- Opens and closes a small electric gripper by moving two racks in opposite directions.
- The racks have module 0.4. Their pitch lines lie 3.6 mm on either side of the motor's axis.
- Motor shaft: 3 mm, with a flat 0.2 mm deep. It gives 0.4 N m at most, so 55 N on each rack.
- The shaft rises from the guide's floor. The racks' teeth reach from that floor to 6 mm above it.
- Each jaw moves 6 mm, about a quarter turn, many times an hour, in grease.
- Quantity: 1,500 a year.

The racks set the gear: 2 × 3.6 / 0.4 = 18 teeth, 8 mm over the tips. I make it 5 mm wide, so that it clears the guide's floor and stays within the racks' height. The tooth root then sees 55 / (5 × 0.4 × 0.31) = 89 MPa. C45 takes that unhardened, so the pinion is only turned, broached and hobbed.

A set screw has no room: between the 3 mm shaft and the tooth roots lie only 1.6 mm. The bore is instead broached to the shaft's section, flat included, with 0.04 mm of play for retaining compound. On π × 3 × 5 = 47 mm² at 15 MPa, the compound alone would hold 47 × 15 × 1.5 mm ≈ 1 N m. The flat backs it up, so the pinion cannot spin if the bond fails.

The part in build123d (millimetres):

```python
"""Gripper pinion. z = 0 is its lower face, 0.5 mm above the guide's floor; the levels 74.5 and 79.5 count from the robot's tool flange, where that floor is at 74."""

import math
from collections import namedtuple
from build123d import *

Z = Vector(0, 0, 1)
Round = namedtuple("Round", "start outside inside reliefs cone", defaults=((), (), 0))
Gear = namedtuple("Gear", "module teeth start end shift", defaults=(0,))


def sin(angle):
    return math.sin(math.radians(angle))


def cos(angle):
    return math.cos(math.radians(angle))


def tan(angle):
    return math.tan(math.radians(angle))


def spot(axis, level, u, v):
    """The point (u, v) of the plane across an axis, the other two coordinates in their natural order."""
    return Vector({"x": (level, u, v), "y": (u, level, v), "z": (u, v, level)}[axis])


def polar(radius, angles, centre=(0, 0)):
    return [(centre[0] + radius * cos(a), centre[1] + radius * sin(a)) for a in angles]


def spaced(count, first=0):
    return [first + k * 360 / count for k in range(count)]


def oblong(u0, u1, v0, v1, r=0):
    return [(u0, v0, r), (u1, v0, r), (u1, v1, r), (u0, v1, r)]


def neighbours(corners):
    points = [Vector(*c[:2]) for c in corners]
    for k, (here, corner) in enumerate(zip(points, corners)):
        yield here, (points[k - 1] - here).normalized(), (points[(k + 1) % len(points)] - here).normalized(), (*corner, 0)[2]


def tip(gear):
    return gear.module * (gear.teeth + 2 + 2 * gear.shift)


LEAD_IN = 0.5
PLAY = 0.04
BACKLASH = 0.05
GEARMOTOR_SHAFT = 3
GEARMOTOR_FLAT = 0.2
GRIP_TEETH = Gear(0.4, 18, 74.5, 79.5)
GRIP_PINION = Round(74.5, [(tip(GRIP_TEETH), 79.5)])


def outline(axis, level, corners):
    """A sketch of lines with rounded corners, across an axis."""
    runs = []
    for here, back, ahead, r in neighbours(corners):
        half = math.acos(max(-1, min(1, back.dot(ahead)))) / 2
        run = [here + back * (r / math.tan(half)), here + (back + ahead).normalized() * (r / math.sin(half) - r), here + ahead * (r / math.tan(half))] if r else [here]
        runs.append([spot(axis, level, p.X, p.Y) for p in run])
    edges = []
    for run, following in zip(runs, runs[1:] + runs[:1]):
        if len(run) == 3:
            edges.append(Edge.make_three_point_arc(*run))
        edges.append(Edge.make_line(run[-1], following[0]))
    return Face(Wire(edges))


def spun(axis, centre, corners, mode=Mode.ADD):
    """Revolves (radius, level) corners about an axis through centre."""
    at = spot(axis, 0, *centre)
    section = outline("y", 0, corners) if axis == "z" else outline("z", 0, corners if axis == "y" else [(c[1], c[0], *c[2:]) for c in corners])
    return revolve(section.moved(Location(at)), Axis(at, spot(axis, 1, 0, 0)), mode=mode)


def disc(d, start, end, bore=0, axis="z", centre=(0, 0), mode=Mode.ADD):
    return spun(axis, centre, oblong(bore / 2, d / 2, start, end), mode)


def contour(start, steps, inward, sharp=()):
    """(radius, z) along one side of a round piece from z = 0, with a lead-in on each edge that stands out."""
    points, z = [], 0
    for k, (d, end) in enumerate(steps):
        for level, other, way in ((z, k - 1, 1), (end - start, k + 1, -1)):
            rise = (steps[other][0] - d) / 2 * inward if 0 <= other < len(steps) else 2
            edge = 0 if d in sharp or rise < 0.45 else rise if rise < 0.65 else LEAD_IN if rise > 1 and d > 20 else 0.3
            points += [(d / 2 + inward * edge, level), (d / 2, level + way * edge)][::way] if edge else [(d / 2, level)]
        z = end - start
    return [p for k, p in enumerate(points) if math.dist(p, points[k - 1]) > 1e-6]


def outer_contour(piece, gear=None):
    points = contour(piece.start, piece.outside, -1, [tip(gear)] if gear else ())
    if piece.cone:
        (shank, end), (neck, _) = piece.outside[:2]
        points[2:5] = [(shank / 2, end - piece.start), (neck / 2, end - piece.start + piece.cone)]
    return points


def turned(piece, gear=None):
    length = piece.outside[-1][1] - piece.start
    inside = contour(piece.start, piece.inside, 1) or [(0, 0), (0, length)]
    spun("z", (0, 0), outer_contour(piece, gear) + inside[::-1])
    for d, start, end in piece.reliefs:
        disc(d + 10, start - piece.start, end - piece.start, d, mode=Mode.SUBTRACT)
    if gear:
        extrude(tooth_gaps(gear).moved(Pos(0, 0, gear.start - piece.start)), gear.end - gear.start, dir=Z, mode=Mode.SUBTRACT)


def half_tooth(module, teeth, shift, radius, backlash=BACKLASH):
    """Half the angle that a 20 degree involute tooth fills at a radius."""
    base = module * teeth / 2 * cos(20)
    pressure = math.acos(min(1, base / radius))
    return math.degrees((math.pi / 2 + 2 * shift * tan(20) - backlash) / teeth + tan(20) - math.radians(20) - math.tan(pressure) + pressure)


def tooth_gaps(gear):
    """The sketch of what the hob takes away; a tooth lies on x."""
    outer = tip(gear) / 2 + 0.05 * gear.module
    root = tip(gear) / 2 - 2.25 * gear.module
    foot = max(root, gear.module * gear.teeth / 2 * cos(20))
    flank = [(r, half_tooth(gear.module, gear.teeth, gear.shift, r)) for r in (foot, foot + 0.45 * (outer - foot), outer)]
    at = lambda r, angle: Vector(r * cos(angle), r * sin(angle))
    edges = []
    for middle in spaced(gear.teeth):
        up, down = [at(r, middle - a) for r, a in flank], [at(r, middle + a) for r, a in reversed(flank)]
        before, after = at(root, middle - flank[0][1]), at(root, middle + flank[0][1])
        edges += [Edge.make_three_point_arc(*up), Edge.make_line(up[-1], down[0]), Edge.make_three_point_arc(*down)]
        edges += [Edge.make_line(before, up[0]), Edge.make_line(down[-1], after)] if foot > root else []
        edges.append(Edge.make_line(after, at(root, middle + 360 / gear.teeth - flank[0][1])))
    return Face(Wire.make_circle(outer + 2), [Wire(edges)])


def flatted(play=0):
    """The section of the gearmotor's shaft."""
    r = (GEARMOTOR_SHAFT + play) / 2
    half = math.degrees(math.acos(1 - GEARMOTOR_FLAT / r))
    start, middle, end = polar(r, (half, 180, -half))
    return Face(Wire([Edge.make_three_point_arc(start, middle, end), Edge.make_line(end, start)]))


with BuildPart() as pinion:
    turned(GRIP_PINION, GRIP_TEETH)
    extrude(flatted(PLAY), GRIP_TEETH.end - GRIP_TEETH.start, dir=Z, mode=Mode.SUBTRACT)

result = pinion.part
```
